We need the piece that guides a carburettor's throttle rod through the housing's end wall. The wall is aluminium, 10 mm thick, with a 10.0 mm bore. Take the wall's outer face as datum; nothing may stand out beyond it.

Inside the piece sit two bought wrapped bushes in a row, each 8 mm outside and 10 mm long, the first flush with the datum. With the throttle wide open, the slide's rear end touches the wall's inner face. The slide has a 10.8 mm hole on the same axis, 10.5 mm deep, for whatever reaches in.

The cable pulls with up to 44 N, 27.5 mm beside the rod. Petrol vapour, 80 °C, vibration. 200 a year.

Two bushes need 20 mm of length and the wall gives 10, so the other half reaches into the slide as a nose.

The offset pull makes a couple of 44 x 27.5 = 1,210 N mm. Over 20 mm that is about 60 N at each end of the bushes. Where the nose leaves the wall, it bends with 60 x 10 = 600 N mm, only 11 MPa in a 9.9 mm tube with an 8 mm bore.

It is turned from 303 stainless bar, seat and bore in one holding so that they run true. The seat is 10.03 mm, a 0.03 mm press fit in the wall. A short taper leads down to the 9.9 mm nose, which clears the slide's hole by 0.45 mm all round and its floor by 0.5 mm. The bore has a 0.3 mm lead-in at the inner end, where the bushes are pressed in.

The part in build123d (millimetres):

```python
"""Rod guide. Pressed in until its outer end, z = 0, is flush with the body."""

from build123d import *

ROD_END_X = -73
CAVITY_X0 = -63
LEAD_IN = 0.5
PRESS, PRESS_CHAMFER = 0.03, 0.3  # interference and lead-in of the pressed pieces
BUSH_OD = 8
BUSH_L = 10
GUIDE_D = 10
GUIDE_NOSE_D = 9.9
GUIDE_L = 2 * BUSH_L
GUIDE_SEAT_L = CAVITY_X0 - ROD_END_X
Z = Vector(0, 0, 1)


def drill(at, way, *steps, lead_in=0):
    """Cuts a stepped hole into the piece being built; steps are (diameter, depth)."""
    corners, top = [(0, 0), (steps[0][0] / 2 + lead_in, 0)] if lead_in else [(0, 0)], lead_in
    for d, depth in steps:
        corners, top = [*corners, (d / 2, top), (d / 2, depth)], depth
    revolve(Plane(at, z_dir=way) * half_section([*corners, (0, top)]), Axis(at, way), mode=Mode.SUBTRACT)


def half_section(points):
    """A turned piece's half section, from (radius, z) corners."""
    with BuildSketch(Plane.XZ, mode=Mode.PRIVATE) as section:
        with BuildLine():
            Polyline(points, close=True)
        make_face()
    return section.sketch


GUIDE_PROFILE = [  # (radius, distance from the outer end)
    ((GUIDE_D + PRESS) / 2, 0), ((GUIDE_D + PRESS) / 2, GUIDE_SEAT_L - LEAD_IN), (GUIDE_NOSE_D / 2, GUIDE_SEAT_L),
    (GUIDE_NOSE_D / 2, GUIDE_L - PRESS_CHAMFER), (GUIDE_NOSE_D / 2 - PRESS_CHAMFER, GUIDE_L),
]

with BuildPart() as guide:
    revolve(half_section([(0, 0), *GUIDE_PROFILE, (0, GUIDE_L)]), Axis.Z)
    drill((0, 0, GUIDE_L), -Z, (BUSH_OD, GUIDE_L), lead_in=PRESS_CHAMFER)

result = guide.part
```
